Design the front one of two sliding doors that close the valve cabinet of a solvent bench. It covers the left half of the doorway and is moved by hand from outside.

- Datum: centre of the doorway, inside face of the front sheet. The doorway is 892 mm wide and 276 mm high, in a sheet 1.5 mm thick.
- Tracks: plastic grooves 3 mm wide, centred 10 mm behind the sheet, with round ends 454 mm left and 404 mm right. The lower groove's mouth is 133.5 mm below centre and its floor 137.5 mm. The upper one's mouth is 133.5 mm above and its roof 142.5 mm.
- The door must lift out of the lower groove for service.
- The other door's front face is 16 mm behind the sheet. Shut, it reaches from 4 mm left to 454 mm right. Its finger hole, 426 to 448 mm right, must stay free when this door is open.
- Solvent splashes; 15 to 35 °C; 40 a year.

A flat sheet that runs on its own edges needs no rollers or frame, so the door is one piece of 2 mm 304, laser cut and bent once. It is powder coated, except on the running edges, where the coat would be scraped off.

It is 458 mm wide. Shut, it laps 8 mm behind the left jamb and 8 mm over the other door. The height of 275 mm puts 4 mm into each groove. Lifted 5 mm to the upper groove's roof, it clears the lower track by 1 mm.

The meeting edge is bent forward as a pull, because only 5 mm separates the two doors behind. The pull stands 11 mm in front of the door and so reaches through the doorway, where a hand can push it from either side. It is 250 mm long and stops 12.5 mm short of the top and bottom edges, which keeps it clear of both tracks even when the door is lifted. Fully open, it stays 17 mm short of the other door's finger hole.

The door is to be earthed through its bare lower edge, which stands on the lower groove's floor with the door's whole weight. As drawn, both tracks are plain plastic and it has no path to earth: it can charge up as it slides, and a spark from it could light solvent vapour. Before the door is made, the track's designer must therefore change the lower track to a conductive, carbon-filled grade of its plastic, of the same size and screwed to the earthed steel frame, with less than 1 MΩ from the door's lower edge to the frame. The door's capacitance is well under 1 nF, so its charge will then drain with a time constant below 1 MΩ x 1 nF = 1 ms, too fast to build up by sliding.

The model, in FreeCAD:

```python
"""Left door.

The origin is the centre of the flat sheet; x points right, y up and z to the front.
Shut, it lies 225 mm left of the doorway's centre and 10 mm behind the front sheet's inside face.
"""

import math

import FreeCAD as App
import Part
from FreeCAD import Vector

PLATE = 2
BEND_R = 2
TUBE = 38
FOOT_PLATE, FOOT_Z = (60, TUBE, 16), 20
RAIL_ZS = (FOOT_Z + FOOT_PLATE[2] + TUBE / 2, 384)
POST_L = RAIL_ZS[1] - RAIL_ZS[0] - TUBE
TRACK = (940, TUBE, 12)
GROOVE_DEPTH = 4
DOOR = (458, POST_L - 2 * (TRACK[2] - GROOVE_DEPTH), PLATE)
PULL = (5, 250, 12)

# Its lower edge stays bare, to earth it once the lower track is conductive
door = Part.makeBox(*DOOR, Vector(-DOOR[0] / 2, -DOOR[1] / 2, -DOOR[2] / 2))

# Its meeting edge is bent forward as a pull
x, y, z = DOOR[0] / 2, -PULL[1] / 2, -PLATE / 2
outer_r = BEND_R + PLATE
bend_x, bend_z = x + PULL[0] - outer_r, z + outer_r


def bend_point(radius, angle):
    """Point on the bend, at an angle from +x towards +z."""
    a = math.radians(angle)
    return Vector(bend_x + radius * math.cos(a), y, bend_z + radius * math.sin(a))


outer = [bend_point(outer_r, a) for a in (-90, -45, 0)]
inner = [bend_point(BEND_R, a) for a in (0, -45, -90)]
start = Vector(x, y, z)
end = Vector(x, y, z + PLATE)
tip_outer = Vector(x + PULL[0], y, PULL[2])
tip_inner = Vector(x + PULL[0] - PLATE, y, PULL[2])

section = Part.Wire([
    Part.makeLine(start, outer[0]),
    Part.Arc(*outer).toShape(),
    Part.makeLine(outer[2], tip_outer),
    Part.makeLine(tip_outer, tip_inner),
    Part.makeLine(tip_inner, inner[0]),
    Part.Arc(*inner).toShape(),
    Part.makeLine(inner[2], end),
    Part.makeLine(end, start),
])
pull = Part.Face(section).extrude(Vector(0, PULL[1], 0))

result = door.fuse(pull).removeSplitter()
Part.show(result)
```
